The upper arm of a lunar lander arm starts at this part, which turns with the shoulder's output. Datum: its face on the output shaft, z = 0, with z toward the cable spool and x along the arm. One a year.
- Titanium output shaft: face 54 mm across, 38 H7 pilot hole, twelve M4 threads on a 46 mm circle from 15°, 3 mm dowel at x = 23.
- Aluminium spool rotor on z = 66: 76 mm flange, 63.9 mm pilot 2 long, four M3 screws on a 70 mm circle from 45°, 2 mm dowel at radius 36 and 51°.
- Titanium tube, 50 x 1 mm, axis at z = 33, starting at x = 62.
- Four 5.4 mm cables pass from spool to tube.
- End stop: a fixed lug 30° wide, radius 27.5 to 45, z -3.7 to -0.3. Its centre may travel from 20° to 130°. Fixed screw heads begin at radius 39.7.
- Peak torque 176 N m, at -173 °C.

The part joins a shaft, a tube and a spool, and must leave its middle open for cables. I mill it from titanium grade 2, the metal of shaft and tube, so these two joints keep their fit in the cold. The aluminium rotor's pilot shrinks by 0.13 mm more than its seat, and its play grows from 0.1 to 0.23 mm.

A barrel 76 mm across has a 5 mm floor for the M4 screws and a 71 mm bore. Four posts stand in that bore. They hold the rotor's M3 threads, and their inner sides touch a 64 mm circle that centres its pilot. Cables pass between them.

The collar is 55 mm across and ends at x = 92. Its 50.3 mm socket leaves 0.15 mm for adhesive, and the step down to 46 mm stops the tube. Twelve rivets in two staggered rows back up the bond.

The stop is a sector of 220° under the floor, from radius 27.5 to 38. The peak torque presses it with 176 / 0.0328 = 5.4 kN on 36 mm², or 150 MPa, against a yield of 275.

The model, in build123d:

```python
"""Yoke. The upper arm starts here on the shoulder's output shaft, and the bundles pass from the spool into the tube."""

import functools
import math
from dataclasses import dataclass
from build123d import *

SHOULDER_Z = 983.6  # above the scoop's sole
SHOULDER_OUT = 94  # from the azimuth axis
UPPER_ARM_ANGLE, FOREARM_ANGLE, TOOL_ANGLE = -1.4, -113.2, -64
POST_ANGLE = -125  # the harness post, round the azimuth axis


@dataclass(frozen=True)
class Size:
    """One of the two actuator sizes. z runs from the housing's motor face toward the output."""
    name: str
    barrel: float
    length: float
    can: float
    ratio: int
    rated: int  # N m: the strain wave set's largest average torque
    peak: int  # and its repeated peak
    spline_d: float  # strain wave cup set: circular spline
    spline_w: float
    spline_pcd: float
    cup_d: float
    cup_depth: float
    boss_d: float
    boss_bore: float
    boss_pcd: float
    hub_d: float
    screw: int  # metric size at the circular spline
    spline_screw_l: int
    cup_screw: int  # eight of them clamp the cup, and four dowels take the torque that their friction leaves
    cup_screw_l: int
    web: float  # of the housing, under the circular spline
    bearing_d: float  # thin section angular pair
    bearing_od: float
    bearing_w: float
    ball: float
    land_d: float  # of the output shaft, under the seal

    spline_z = property(lambda s: SPIGOT + s.spline_w)
    cup_z = property(lambda s: s.spline_z + s.cup_depth)
    bearing_z = property(lambda s: s.cup_z + PRELOAD_T)
    bearing_end = property(lambda s: s.length - RETAINER_NOSE)
    shaft_bore = property(lambda s: s.boss_bore - 2)
    shaft_web = property(lambda s: s.cup_screw_l - CLAMP_T - BOSS_T - PRELOAD_T + 0.7)
    inner_spacer = property(lambda s: (s.land_d, s.bearing_d + 0.1))  # outside and bore
    outer_spacer = property(lambda s: (s.bearing_od - 0.1, s.bearing_od - 4.5))
    spacer_l = property(lambda s: s.bearing_end - s.bearing_z - 2 * s.bearing_w)
    face_z = property(lambda s: s.length + OUTPUT_GAP)
    retainer_pcd = property(lambda s: (s.barrel + s.bearing_od) / 2)
    can_pcd = property(lambda s: s.barrel - 7)
    retainer_dowels = property(lambda s: halfway(s.retainer_pcd, RETAINER_DOWELS))
    cup_dowels = property(lambda s: circle(s.boss_d - 5.5, CUP_DOWELS, 180 / CUP_SCREWS))


LARGE = Size("Large", barrel=90, length=74, can=64, ratio=160, rated=108, peak=176, spline_d=85, spline_w=10, spline_pcd=75, cup_d=63.5, cup_depth=21.8, boss_d=40, boss_bore=20, boss_pcd=30,
             hub_d=25, screw=4, spline_screw_l=22, cup_screw=6, cup_screw_l=20, web=11, bearing_d=60, bearing_od=78, bearing_w=10, ball=4.5, land_d=65)
SMALL = Size("Small", barrel=76, length=66, can=58, ratio=100, rated=49, peak=82, spline_d=70, spline_w=7.5, spline_pcd=62, cup_d=50.8, cup_depth=21.3, boss_d=32, boss_bore=16, boss_pcd=24,
             hub_d=21, screw=3, spline_screw_l=18, cup_screw=5, cup_screw_l=16, web=9, bearing_d=50, bearing_od=66, bearing_w=8, ball=4, land_d=54)
FIT = 0.04
LEAD_IN = 0.5
PRESS = -0.02
SLIP = 0.02
PITCH = {2: 0.4, 2.5: 0.45, 3: 0.5, 4: 0.7, 5: 0.8, 6: 1, 8: 1.25}
CLEAR = {2: 2.4, 2.5: 2.9, 3: 3.4, 4: 4.5, 5: 5.5, 6: 6.6}
HEAD = {2: 3.8, 2.5: 4.5, 3: 5.5, 4: 7, 5: 8.5, 6: 10}  # ISO 4762
SPIGOT = 3  # of the gearhead shell, in the circular spline's seat
CUP_SCREWS = 8
CUP_DOWELS = 4
STOP_H, STOP_LUG = 3.7, 30  # hard stops: a lug of so many degrees on the retainer meets a sector on the link
RETAINER_DOWELS = 4
BOSS_T = 4
CLAMP_T = 2.5
PRELOAD_T = 3.2
RETAINER_NOSE = 7
OUTPUT_GAP = 7
OUTPUT_D, OUTPUT_PCD, OUTPUT_SCREWS, OUTPUT_PILOT, OUTPUT_DOWEL = 54, 46, 12, 38, 3  # every joint's output face
CAN_L = 85
GEAR_W = 5
GEAR_PLAY = 0.2
THRUST_T = 0.5
CARRIER_T = 3
STAGE_L = CARRIER_T + GEAR_W + GEAR_PLAY + THRUST_T
RING_AT = 20.5
TUBE_D = 50
BOND = 0.15
COLLAR_D, COLLAR_BORE, COLLAR_BLEND, SOCKET_L = 55, 46, 4, 30
LIP_H, LIP_L = 1, 1.2  # the bead at a collar's end
YOKE_REACH = 92
RIVETS, RIVET_ROWS, RIVET_D = 12, (7, 19), 3.2
YOKE_FLOOR, YOKE_BORE = 5, 71
SPOOL_GAP = 16
ROTOR_PCD = 70
ROTOR_PILOT = 64
ROTOR_DOWEL, ROTOR_DOWEL_R, ROTOR_DOWEL_ANGLE, ROTOR_DOWEL_IN = 2, 36, 51, 3.5
ADAPTER_GAP = 19
ADAPTER_ANGLE = -65
AZIMUTH_CAN_ANGLE = -120
UP, DOWN = (Align.CENTER, Align.CENTER, Align.MIN), (Align.CENTER, Align.CENTER, Align.MAX)


def polar(r, angle):
    return r * math.cos(math.radians(angle)), r * math.sin(math.radians(angle))


def circle(pcd, count, start=0):
    return [polar(pcd / 2, start + 360 * k / count) for k in range(count)]


def halfway(pcd, count):
    return circle(pcd, count, 180 / count)


def outline(points, plane=Plane.XY):
    with BuildSketch(plane) as sketch:
        with BuildLine():
            Polyline(*points, close=True)
        make_face()
    return sketch.sketch


def section(*steps):
    """Half section of a round piece from (diameter, z); a third number chamfers that corner."""
    spots, points = [Vector(step[0] / 2, step[1]) for step in steps], []
    for k, step in enumerate(steps):
        here, beside = spots[k], (spots[k - 1], spots[(k + 1) % len(spots)])
        points += [here + (other - here).normalized() * step[2] for other in beside] if len(step) > 2 else [here]
    return outline(points, Plane.XZ)


def face_at(z, way=1):
    """A face at z that looks along way; x and y stay the piece's for a pattern that is symmetric about x."""
    return Plane((0, 0, z), x_dir=(1, 0, 0), z_dir=(0, 0, way))


def within(frame, plane):
    """A plane that is given in a frame."""
    return Plane(frame * plane.location)


def bore(face, points, d, depth):
    with Locations(*[face.location * Pos(x, y) for x, y in points]):
        Cylinder(d / 2, depth, align=DOWN, mode=Mode.SUBTRACT)


def tap(face, points, d, depth, through=False):
    """Tapped holes: the thread at its major diameter, and the drill's run-on under a blind one."""
    bore(face, points, d, depth)
    if not through:
        bore(face, points, d - PITCH[d], depth + 2 * PITCH[d])


def dowel_hole(face, points, d, fit, depth):
    """A blind reamed hole, with the drill's run-on."""
    bore(face, points, d + fit, depth)
    bore(face, points, d - 0.2, depth + 1)


def sector(inside, outside, start, stop):
    with BuildSketch() as sketch:
        with BuildLine():
            for r in (inside, outside):
                CenterArc((0, 0), r, start, stop - start)
            for angle in (start, stop):
                Line(polar(inside, angle), polar(outside, angle))
        make_face()
    return sketch.sketch


def rivet_faces(reach):
    """Two staggered rows round a collar that ends at x = reach."""
    return [Plane((reach - RIVET_ROWS[k % 2], *polar(COLLAR_D / 2, 360 * (k + 0.5) / RIVETS)), x_dir=(1, 0, 0), z_dir=(0, *polar(1, 360 * (k + 0.5) / RIVETS))) for k in range(RIVETS)]


@functools.cache
def tee(reach, floor):
    """A barrel with a blended collar for the tube, which points along +x."""
    middle = SMALL.length / 2
    with BuildPart() as part:
        Cylinder(SMALL.barrel / 2, SMALL.length, align=UP, rotation=(0, 0, 180))
        with BuildSketch(Plane.YZ):
            with Locations((0, middle)):
                Circle(COLLAR_D / 2)
        extrude(amount=reach)
        fillet([e for e in part.edges() if e.geom_type not in (GeomType.LINE, GeomType.CIRCLE)], COLLAR_BLEND)
        socket, cove = TUBE_D + 2 * BOND, math.sqrt(COLLAR_BLEND ** 2 - (COLLAR_BLEND - LIP_H) ** 2)
        with BuildSketch(face_at(middle)):
            with BuildLine():
                lip = Polyline((reach - LIP_L - cove, COLLAR_D / 2), (reach - LIP_L - cove, TUBE_D / 2), (reach, TUBE_D / 2), (reach, COLLAR_D / 2 + LIP_H), (reach - LIP_L, COLLAR_D / 2 + LIP_H))
                RadiusArc(lip @ 1, lip @ 0, COLLAR_BLEND)
            make_face()
        revolve(axis=Axis((0, 0, middle), (1, 0, 0)))
        with Locations(Plane.YZ.shift_origin((0, 0, middle))):
            add(revolve(section((0, floor), (COLLAR_BORE, floor), (COLLAR_BORE, reach - SOCKET_L), (socket, reach - SOCKET_L), (socket, reach - LEAD_IN), (socket + 2 * LEAD_IN, reach), (0, reach)),
                        Axis.Z, mode=Mode.PRIVATE), mode=Mode.SUBTRACT)
        for face in rivet_faces(reach):
            bore(within(Pos(0, 0, middle), face), [(0, 0)], RIVET_D + 0.1, 4)
    return part.part


ROTOR_DOWELS = [polar(ROTOR_DOWEL_R, ROTOR_DOWEL_ANGLE)]


def stop_sector(j):
    """Fills what the retainer's lug doesn't sweep, between the shaft's end and the retainer's screws.
    At peak torque the large stops take 5.4 kN on 36 mm2, which is 150 MPa, and the small ones as much"""
    lug, (low, high) = (j.out.inverse() * j.strut * Pos(-1, 0, 0)).position, sorted(end_ * (1 if j is AZIMUTH else -1) for end_ in RANGES[j.name])
    at, outside = math.degrees(math.atan2(lug.Y, lug.X)), min(SMALL.barrel, j.size.retainer_pcd - HEAD[2.5] - 1) / 2
    return sector(OUTPUT_D / 2 + 0.5, outside, at + high + STOP_LUG / 2, at + low - STOP_LUG / 2 + 360)


def output_face(floor, j):
    """What every link has where it meets an output shaft, on z = 0: hard stop, pilot, screw holes and dowel hole."""
    extrude(stop_sector(j), STOP_H, dir=(0, 0, -1))
    revolve(section((0, 0), (0, -3), (OUTPUT_PILOT - FIT, -3, LEAD_IN), (OUTPUT_PILOT - FIT, 0)), Axis.Z)
    bore(face_at(floor), [(0, 0)], OUTPUT_PILOT - 6, floor + 3)
    bore(face_at(floor), halfway(OUTPUT_PCD, OUTPUT_SCREWS), CLEAR[4], floor)
    bore(face_at(floor), [(OUTPUT_PCD / 2, 0)], OUTPUT_DOWEL + SLIP, floor)


SHOULDER_STRUT_ANGLE = 60
AZIMUTH_SEAT = Plane((0, 0, -LARGE.length / 2))
SHOULDER_SEAT = Plane((SHOULDER_OUT, -LARGE.length / 2, 0), x_dir=(1, 0, 0), z_dir=(0, 1, 0))
AZIMUTH_SPOOL_Z = SHOULDER_Z - LARGE.length / 2 - CAN_L - ADAPTER_GAP - SPOOL_GAP


def way(angle):
    """A direction in the arm's plane."""
    x, z = polar(1, angle)
    return Vector(x, 0, z)


X = Vector(1, 0, 0)
Z = Vector(0, 0, 1)
TURRET = Pos(0, 0, SHOULDER_Z)


class Joint:
    """An actuator with its spool. case is the housing's frame, out the output's; both have z along the axis from the can to the output."""

    def __init__(self, name, number, size, seat, link, strut, sockets, carries, drives, fitting):
        self.name, self.number, self.size, self.carries, self.drives, self.axis = name, number, size, carries, drives, seat.z_dir
        toward = lambda direction: Plane(seat.origin, x_dir=direction, z_dir=seat.z_dir).location
        self.case, self.out, self.strut, self.can = seat.location, toward(link), toward(strut), seat.location * Rot(0, 0, sockets)
        self.face = self.out * Pos(0, 0, size.face_z)
        self.spool, self.rotor = (frame * Pos(0, 0, size.face_z + fitting + SPOOL_GAP) for frame in (self.strut, self.out))

    def gear(self, stage):
        """A stage's carrier face; stage 0 is the last, and the motor plate follows the first."""
        return self.case * Pos(0, 0, -RING_AT - stage * STAGE_L)

    def copies(self, piece, count=1):
        """This joint's copies of a piece that all four joints have; "{}" in the name stands for a piece of its size alone."""
        first = (self.number % 2 if "{}" in piece else self.number) * count
        return [f"{piece.format(self.size.name)}-{first + k + 1}" for k in range(count)]


AZIMUTH = Joint("azimuth", 0, LARGE, within(TURRET, AZIMUTH_SEAT), (*polar(1, POST_ANGLE), 0), X, AZIMUTH_CAN_ANGLE, "turret", "base", 0)
AZIMUTH.spool, AZIMUTH.rotor = (Plane((0, 0, AZIMUTH_SPOOL_Z), x_dir=(*polar(1, angle), 0), z_dir=-Z).location for angle in (POST_ANGLE, ADAPTER_ANGLE))
SHOULDER = Joint("shoulder", 1, LARGE, within(TURRET, SHOULDER_SEAT), way(UPPER_ARM_ANGLE), way(SHOULDER_STRUT_ANGLE), 180, "turret", "upper arm", SMALL.length)
ELBOW_BEND, WRIST_BEND = UPPER_ARM_ANGLE - FOREARM_ANGLE, TOOL_ANGLE - FOREARM_ANGLE
RANGES = {"azimuth": [-65, 175],  # below -53 the upper arm is lowered, to pass under the boxes
          "shoulder": [UPPER_ARM_ANGLE - 10, UPPER_ARM_ANGLE + 100], "elbow": [-ELBOW_BEND, 172 - ELBOW_BEND], "wrist": [-120 - WRIST_BEND, 120 - WRIST_BEND]}


def numbered(piece, first, count=1):
    return [f"{piece}-{first + k}" for k in range(count)]


def sockets(first, count):
    return numbered("Socket", first + 1, count) + numbered("Plug", first + 1, count) + numbered("Socket screw", 2 * first + 1, 2 * count)


j = SHOULDER

with BuildPart() as yoke:
    add(tee(YOKE_REACH, 20))
    with BuildSketch(face_at(YOKE_FLOOR)) as room:
        Circle(YOKE_BORE / 2)
        with Locations(*halfway(ROTOR_PCD + 4, 4)):
            Circle(ROTOR_PCD / 2 + 2 - ROTOR_PILOT / 2, mode=Mode.SUBTRACT)
        fillet(room.vertices().filter_by(lambda v: abs(math.hypot(v.X, v.Y) - YOKE_BORE / 2) < 0.01 and abs(v.Y) > 1), 8.5)
    extrude(amount=SMALL.length, mode=Mode.SUBTRACT)
    output_face(YOKE_FLOOR, j)
    tap(face_at(SMALL.length), halfway(ROTOR_PCD, 4), 3, 6)
    dowel_hole(face_at(SMALL.length), ROTOR_DOWELS, ROTOR_DOWEL, PRESS, ROTOR_DOWEL_IN + 0.5)

result = yoke.part
```
